The analyzer's steel needle (1.2 mm outside) is also the electrode that senses liquid, so it must be insulated from the aluminium arm that carries it. If it hits something it must rise 6 mm and then return to the same height.

Zero is the arm's top face. The arm has a 6.06 mm bore down to −10, then an 8.2 mm pocket to its underside at −16. A spring of 6.6 mm inside diameter stands between −10 and a DIN 6799 size 5 clip, 0.7 mm thick, whose upper face is at −22. It pushes down with 1.5 N, and 3.1 N when raised. A ring magnet, 10 x 5 x 3 mm by name and 5.1 mm in the bore, has its underside at +2 and moves with the needle. The needle runs right through, and a wire contact sits on it from +7 up. Reagent splashes; 300 a year.

It is a sliding sleeve with a head. I turn it from ABS rod: it insulates, and adhesive holds both needle and magnet in it, which it would not do reliably in acetal.

The shank is 6 mm across, with 0.06 mm of play in the arm's bore, and reaches down to −26. A 9 mm head, 2 mm thick, rests on the arm's top and sets the needle's height after every knock. Above it a 5 mm spigot centres the magnet and ends at +5, clear of the contact.

The clip's groove is 5 mm across and 0.8 mm wide, with its lower edge at −22.7. After a 6 mm rise the clip meets the arm's underside, which ends the travel.

A 1.25 mm hole through all 31 mm would wander. So the upper 18 mm are drilled to 2.1 mm, and only the lower 13 mm fit the needle. The foot is chamfered to enter spring and bore.

CAD program (build123d, mm):

```python
"""Probe holder. Insulates the probe, which is also the level sensor's electrode. A spring holds its head down on the arm; in a crash it rises, with its magnet."""

import math
from build123d import *

PROBE_D = 1.2
HOLDER_D, HOLDER_L, HOLDER_HEAD, HOLDER_TOP, HOLDER_RELIEF, HOLDER_Z = 6, 26, 9, 5, 18, 94
CRASH_TRAVEL = 6
RING_D, RING_T, GROOVE_D, GROOVE_W, E_CLIP_T = 5, 3, 5, 0.8, 0.7  # ring magnet; groove for DIN 6799 5
ARM_Z = 78
WORLD = Pos()


def spread(frames, places):
    """Each of the places in each of the frames."""
    return [frame * place for frame in (frames if isinstance(frames, list) else [frames]) for place in places]


CUT = Mode.SUBTRACT


def outline(points, grow=0.0):
    """A face with the corners (u, v, radius); `grow` moves the sides of a counter-clockwise one outward."""
    points, edges, ends = [(*p, 0)[:3] for p in points], [], []
    for before, (x, y, r), after in zip([points[-1], *points], points, [*points[1:], points[0]]):
        p = Vector(x, y)
        u, v = (p - Vector(before[:2])).normalized(), (Vector(after[:2]) - p).normalized()
        turn = math.atan2(u.cross(v).Z, u.dot(v))
        p += (Vector(u.Y, -u.X) + Vector(v.Y, -v.X)) * (grow / (1 + u.dot(v)))
        r = r and r + grow * math.copysign(1, turn)
        run = r * math.tan(abs(turn) / 2)
        ends.append((p - u * run, p + v * run))
        if r:
            edges.append(Edge.make_tangent_arc(p - u * run, u, p + v * run))
    edges += [Edge.make_line(a[1], b[0]) for a, b in zip(ends, [*ends[1:], ends[0]]) if (a[1] - b[0]).length > 1e-6]
    return Face(Wire(edges))


def rectangle(u0, u1, v0, v1, r=0):
    return [(u0, v0, r), (u1, v0, r), (u1, v1, r), (u0, v1, r)]


def turned(profile, places=WORLD, mode=Mode.ADD):
    """A profile (radius, z) revolved about the z axis of each place."""
    add(spread(places, [Solid.revolve(Plane.XZ * outline(profile), 360, Axis.Z)]), mode=mode)


GROOVE_Z = ARM_Z - CRASH_TRAVEL - HOLDER_Z - E_CLIP_T

bore, r, relief, head = (PROBE_D + 0.05) / 2, HOLDER_D / 2, HOLDER_TOP - HOLDER_RELIEF, HOLDER_TOP - RING_T
with BuildPart() as holder:
    turned([(bore, -HOLDER_L), (r - 0.8, -HOLDER_L), (r, 1 - HOLDER_L), (r, 0), (HOLDER_HEAD / 2, 0), (HOLDER_HEAD / 2, head), (RING_D / 2, head), (RING_D / 2, HOLDER_TOP),
            (1.05, HOLDER_TOP), (1.05, relief), (bore, relief)])
    turned(rectangle(GROOVE_D / 2, r + 1, GROOVE_Z, GROOVE_Z + GROOVE_W), mode=CUT)

result = holder.part
```
